Water leaves the hand pump of a toy fire engine upwards through a ball valve and must be turned forwards into a soft hose of 2 mm bore and 3 mm outside. Measured from the mouth of the valve's ABS boss, which is 8 mm across, its hole is 4.6 mm wide, narrowing to 4.4 mm at a depth of 5.2 mm, and a 2.5 mm ball rests in it with its centre 5.7 mm down; the piece must stop the ball after 0.8 mm of lift without letting it block the flow, and seat its 2 mm wide spring 2 mm below the mouth. The tank's front edge lies up to 15 mm ahead of the valve's axis and the hose must be held until it is past that edge, the joint must stay tight under a child's quick presses, and 100,000 are needed a year.

The valve has to be loaded before it is closed, so the elbow is also its lid: an ABS moulding that is cemented into the boss once ball and spring are in.

Its spigot is 4.3 mm long and tapers with the hole. A 6.8 mm collar rests on the boss and sets the depth. In the spigot's end a 2.2 mm pocket takes the spring. The ball is wider than the pocket, so it stops against the rim after 0.8 mm. A slot 1.2 mm wide across that rim lets water past the lifted ball.

A 1.5 mm riser meets a 0.9 mm bore that leads forwards. The narrow bore leaves a wall of 0.9 mm in the hose end, whose 2.75 mm shank and 3.2 mm barb stretch the 2 mm hose tight. The tip reaches 16.5 mm, just past the tank's edge.

The mould parts along both bores, and two slides form them.

The model, in CadQuery:

```python
"""Outlet elbow. Origin on the valve's mouth."""

import math
import cadquery as cq

OUTLET_TOP = 16.5
BALL = 2.5
BARB_Z = 2.4
BARB_TIP = 16.5
SPIGOT = 4.3
OUTLET_SEAT = 9.05
VALVE_SPRING = (2, 0.12, 2.8)
VALVE_POCKET = 2.2
HOSE_SHANK = 2.75
HOSE_BARB = 3.2
RISER, BARB_BORE = (1.5, BARB_Z + 0.9), (0.9, 0.2)  # diameter and inner end of the elbow's two bores
BALL_RISE, BALL_SHOULDER = BALL / math.sqrt(2), math.sqrt((BALL / 2) ** 2 - (VALVE_SPRING[0] / 2 - VALVE_SPRING[1]) ** 2)


def spring_roof(seat):
    """Height of the face that bears the spring of the ball on that seat; like OUTLET_SEAT and OUTLET_TOP, it counts from the tank's underside."""
    return seat + BALL_RISE + BALL_SHOULDER + VALVE_SPRING[2]


def barb(tip, way):
    """Profile of a hose spigot, 4 long, from its tip."""
    return [(tip, HOSE_SHANK / 2), (tip + way * 1.8, HOSE_BARB / 2), (tip + way * 1.9, HOSE_SHANK / 2), (tip + way * 4, HOSE_SHANK / 2)]


body = (
    cq.Workplane("XZ")
    .polyline([(0, -SPIGOT), (2.18, -SPIGOT), (2.25, 0), (3.4, 0), (3.4, 5.4), (0, 5.4)])
    .close()
    .revolve(360, (0, 0), (0, 1))
    .faces(">Z")
    .edges()
    .fillet(0.7)
)
spout = (
    cq.Workplane("XZ", origin=(0, 0, BARB_Z))
    .polyline([(0, 0), (0, 2.1), (4.5, 2.1), (5, 2.3), (8, 2.3), (12.5, 2), *barb(BARB_TIP, -1)[::-1], (BARB_TIP, 0)])
    .close()
    .revolve(360, (0, 0), (1, 0))
)

mouth = cq.Workplane("XY", origin=(0, 0, -SPIGOT))
riser = mouth.circle(RISER[0] / 2).extrude(RISER[1] + SPIGOT)
valve_pocket = mouth.circle(VALVE_POCKET / 2).extrude(spring_roof(OUTLET_SEAT) - OUTLET_TOP + SPIGOT)
slot = mouth.rect(1.2, 6).extrude(1)  # lets water past the lifted ball
barb_bore = (
    cq.Workplane("YZ", origin=(BARB_BORE[1], 0, BARB_Z))
    .circle(BARB_BORE[0] / 2)
    .extrude(BARB_TIP - BARB_BORE[1])
)

result = body.union(spout).cut(riser).cut(valve_pocket).cut(slot).cut(barb_bore)
```
